- Large wheel of a compound gear in a servo; it passes torque to the pinion fixed in its middle.
- Z = 0 at the wheel's underside, on its axis.
- Drive: hardened steel pinion, module 0.3, 11 teeth, 20°, shift +0.4, axis 9.0 away, teeth from Z -0.8 to 2.6. Ratio 49 to 11.
- Pinion fixed in it, entering from below: toothed stubs (module 0.6, 10 teeth, shift +0.4) turned to 6.0 across, and below Z 0.9 a hub of 6.42.
- Limits: output gear at Z -0.4, bush flange at Z 1.9, and a 6.3 shaft whose axis is 11.1 away.
- Load at stall: 80 N on the teeth, 0.56 N m through the middle.
- Synthetic grease, room temperature.
- 50,000 wheels a year.

Eighty newtons on module 0.3 teeth is the hard point. The height allows a face of 1.8 mm, and 80 / (1.8 x 0.3) = 148 MPa becomes about 560 MPa at the root once tooth form is counted. Brass would yield, so the wheel is 16MnCr5, turned, broached, hobbed and case-hardened to match its hard partner.

With 49 teeth and a shift of -0.4 the tips measure 15.06 mm, leaving 0.42 mm to the neighbouring shaft. The teeth are thinned for 0.07 mm of backlash.

Hardening moves a toothed hole slightly, and that hole cannot be ground. So it has two zones. The slots clear the stubs' tips by 0.1 mm a side and carry torque on their flanks only. A plain 6.4 mm counterbore, 0.9 mm deep, is ground after the quench. It centres the wheel on the 6.42 mm hub and holds it by the press fit.

The model, in build123d:

```python
"""Third wheel."""

from collections import namedtuple
from math import acos, cos, pi, radians, sin, tan
from build123d import *

Gear = namedtuple("Gear", "module teeth shift backlash", defaults=(0,))
PRESSURE_ANGLE, BACKLASH = 20, 0.07
MIDDLE_WHEEL = Gear(0.3, 49, -0.4, BACKLASH)
FINAL_PINION = Gear(0.6, 10, 0.4)


def tip_d(gear):
    return gear.module * (gear.teeth + 2 + 2 * gear.shift)


def root_d(gear):
    return gear.module * (gear.teeth - 2.5 + 2 * gear.shift)


Seat = namedtuple("Seat", "d pilot_d length press")
STUB_PLAY, SLOT_R = 0.02, 0.1
FINAL_SEAT = Seat(6.2, 5.1, 1.8, -0.2)
HUB_D = 6.4
HUB_DEPTH = 0.9
THIRD_FACE = FINAL_SEAT.length
UP = (Align.CENTER, Align.CENTER, Align.MIN)


def level(z):
    return Plane.XY.offset(z)


def toothed(gear, z):
    """An involute gear's outline at height z, with a tooth on +X."""
    angle = radians(PRESSURE_ANGLE)
    base, root, tip = gear.module * gear.teeth * cos(angle) / 2, root_d(gear) / 2, tip_d(gear) / 2

    def flank(r, side):
        roll = acos(min(base / r, 1))
        half = (pi / 2 + 2 * gear.shift * tan(angle) - gear.backlash / gear.module) / gear.teeth + tan(angle) - angle - tan(roll) + roll
        return r * cos(half), side * r * sin(half)

    start = max(base, root)
    radii = [start + (tip - start) * (k / 4) ** 1.5 for k in range(5)]
    with BuildSketch() as tooth:
        with BuildLine():
            for side in (-1, 1):
                Spline(*[flank(r, side) for r in radii])
            ThreePointArc(flank(tip, -1), (tip, 0), flank(tip, 1))
            Polyline(flank(start, 1), flank(root - gear.module / 4, 1), flank(root - gear.module / 4, -1), flank(start, -1))
        make_face()
    with BuildSketch(level(z)) as outline:
        Circle(root)
        with PolarLocations(0, gear.teeth):
            add(tooth.sketch)
    return outline.sketch


def stub_hole(gear, seat):
    """The toothed hole of a wheel: its flanks take the torque from the stubs of this pinion, and its slots end round."""
    with BuildSketch() as hole:
        add(toothed(gear._replace(backlash=-STUB_PLAY), 0))
        Circle(seat.d / 2, mode=Mode.INTERSECT)
        Circle(seat.pilot_d / 2)
        fillet([v for v in hole.vertices() if Vector(v).length > seat.d / 2 - SLOT_R / 10], SLOT_R)
    return hole.sketch


with BuildPart() as wheel:
    extrude(toothed(MIDDLE_WHEEL, 0), THIRD_FACE)
    extrude(stub_hole(FINAL_PINION, FINAL_SEAT), THIRD_FACE, mode=Mode.SUBTRACT)
    Cylinder(HUB_D / 2, HUB_DEPTH, align=UP, mode=Mode.SUBTRACT)

result = wheel.part
```
